If a robot's shoulder or elbow overruns, a pin in the fixed cheek must catch the moving link. Datum: the cheek's outer face; depths run inward.

- The cheek is aluminium, 10 mm thick. It has a recess 38.5 x 16.5 mm, 3 deep, with round ends, whose length lies along the push. In its floor are a 14 mm bore through the cheek and two M4 threads, 13 mm to each side.
- Cables lie on the outer face, so nothing may stand above it.
- The link starts at 11.5 mm. Its curved groove is 15 mm wide, with its floor at 20 mm.
- A rubber tube, 14 mm outside, 10 mm bore and 8 long, has to sit on the pin's end as a buffer.
- Push from peak torque and the arm's own weight: 5.8 kN, at the shoulder.
- Two per arm, 600 a year.

With the rubber crushed, the end of the pin takes 5.8 kN by itself. Its core can be only 10 mm thick inside the buffer, so it is tempered 42CrMo4. The push acts about 4.5 mm from the root of the nose: 5800 x 4.5 / 97 mm³ = 270 MPa, which this steel bears with a good margin.

The pin is 19 mm long and stops 1 mm short of the groove's floor. Its nose is 8.5 mm long and 9.95 across, so the buffer can be bonded on.

The 14 mm body fills the cheek's bore. Over the 7 mm below the recess, it presses on the aluminium with 5800 / (14 x 7) = 59 MPa on average.

An oblong flange, 38 x 16 x 3 mm, lies in the recess, and two countersunk M4 keep it flush under the cables. Because of that flange the pin is milled from flat bar, in two set-ups, and then blackened.

The model, in CadQuery:

```python
"""Stop pin."""

import cadquery as cq

LEAD_IN = 0.5  # chamfer of seats and spigots
FIT = 0.04  # taken off a spigot's diameter
GLUE = 0.05
CLEARANCE = {3: 3.4, 4: 4.5, 5: 5.5, 6: 6.6, 10: 12}
SINK = 2.24  # ISO 10642: head over thread

STOP_PIN, STOP_FLANGE, STOP_BOLTS = (14, 19), (38, 16, 3), [(-13, 0), (13, 0)]  # of J2 and J3
STOP_BUFFER = (14, 2, 8)
BUFFER_SPARE = 0.5


def stop_nose(buffer):
    """Diameter and length of the end of a pin that a buffer is bonded on."""
    return buffer[0] - 2 * buffer[1] - GLUE, buffer[2] + BUFFER_SPARE


(length, width, thick), (nose, reach) = STOP_FLANGE, stop_nose(STOP_BUFFER)
pin = (
    cq.Workplane("XY")
    .slot2D(length, width)
    .extrude(-thick)
    .faces("<Z")
    .workplane()
    .circle((STOP_PIN[0] - FIT) / 2)
    .extrude(STOP_PIN[1] - reach - thick)
    .faces("<Z")
    .workplane()
    .circle(nose / 2)
    .extrude(reach)
    .faces("<Z")
    .edges()
    .chamfer(LEAD_IN)
    .faces(">Z")
    .workplane(origin=(0, 0, 0))
    .pushPoints(STOP_BOLTS)
    .cskHole(CLEARANCE[4], SINK * 4, 90)
)

result = pin
```
